- Holds a clamp's hand lever against its load, and lets it go when a trigger is pressed.
- Datum: the lever's main pin, angles from the outward horizontal upward.
- Turns on a 7 mm bush, 34.5 mm from the main pin at 125°, between lever cheeks 9.5 mm apart.
- Stands against a steep tooth flank on the fixed arm, from radius 26 mm at 94° to 23.7 mm at 95.4°, where the root is rounded to 0.5 mm. Further teeth follow every 8°, with long ramps between.
- Load: up to 1,500 N, which pushes the pawl onto that flank.
- Carries the trigger above the pivot. The trigger can turn it by 9.7°, which must lift it at least 0.5 mm clear of the teeth.
- Greased, in dust; it clicks over up to ten teeth at each closing.
- 10,000 a year.

The pawl works best as a strut. Its nose bears on the flank about 18 mm from the pivot, and the thrust passes within about 1.4 mm of the bush's axis. Friction above 1.4 / 18 = 0.08 therefore keeps the pawl in. Turning it 9.7° raises the nose by 3 mm, and the pawl then clears the teeth by about 0.6 mm at its nearest point.

It is blanked from 4 mm 16MnCr5. On the bush that gives 1,500 / (7 × 4) = 54 MPa. The nose clicks over the ramps at every closing, so the pawl is case-hardened, and the face that meets the flank is ground afterwards. The pivot hole is 7.2 mm.

Above the pivot a tail runs up 40 mm and ends about 9 mm wide. It gives the trigger a steel core to grip, so finger and nose move as one.

CAD program (FreeCAD, mm):

```python
"""Pawl."""

import FreeCAD as App
import Part
from FreeCAD import Vector
from math import cos, radians, sin, tan


def polar(radius, angle):
    return radius * cos(radians(angle)), radius * sin(radians(angle))


TOOTH_PITCH = 8
FIRST_TOOTH = 30
TIP_R = 26
ROOT_R = 23.7
TIP_LAND = 1
FLANK_LEAN = 1.4
PIN_PLAY = 0.2
PAWL_PIVOT = polar(34.5, 125)
PLATE_T = 4
BUSH_D = 7
PAWL_TOOTH = 8  # the tooth that the pawl stands against
CAUGHT = FIRST_TOOTH + PAWL_TOOTH * TOOTH_PITCH
NOSE_PLAY = 0.2  # degrees, so that the pawl drops freely past a flank
PAWL = [(*polar(ROOT_R + 0.07, CAUGHT + FLANK_LEAN + NOSE_PLAY), 0.8), (-1.55, 27.4, 4), (-2, 31.8, 1.5), (-6, 32, 1.5), (-6, 36.8, 2),
        (-21.8, 48.6, 21), (-13.8, 68, 2), (-22.9, 68, 2), (-28.8, 17.7, 7.6), (-14, 22, 7), (-7.5, 26.7, 2),
        polar(TIP_R, CAUGHT + TOOTH_PITCH - TIP_LAND)]


def outline(corners):
    """A face from corners, rounded where they have a radius."""
    points = [Vector(c[0], 0, c[1]) for c in corners]
    bends = []  # each the start, middle and end of an arc, or a sharp corner
    for i, (x, z, *radius) in enumerate(corners):
        p = points[i]
        if not radius:
            bends.append([p])
            continue
        r = radius[0]
        u = (points[i - 1] - p).normalize()
        v = (points[(i + 1) % len(points)] - p).normalize()
        half = u.getAngle(v) / 2
        inward = (u + v).normalize()
        setback = r / tan(half)
        bends.append([p + u * setback, p + inward * (r / sin(half) - r), p + v * setback])

    edges = []
    for i, bend in enumerate(bends):
        edges.append(Part.LineSegment(bends[i - 1][-1], bend[0]).toShape())
        if len(bend) == 3:
            edges.append(Part.Arc(*bend).toShape())
    return Part.Face(Part.Wire(edges))


pawl = outline(PAWL).extrude(Vector(0, PLATE_T, 0))
pivot_hole = Part.makeCylinder((BUSH_D + PIN_PLAY) / 2, PLATE_T,
                               Vector(PAWL_PIVOT[0], 0, PAWL_PIVOT[1]), Vector(0, 1, 0))
pawl = pawl.cut(pivot_hole)

result = pawl.translated(Vector(0, -PLATE_T / 2, 0))
Part.show(result)
```
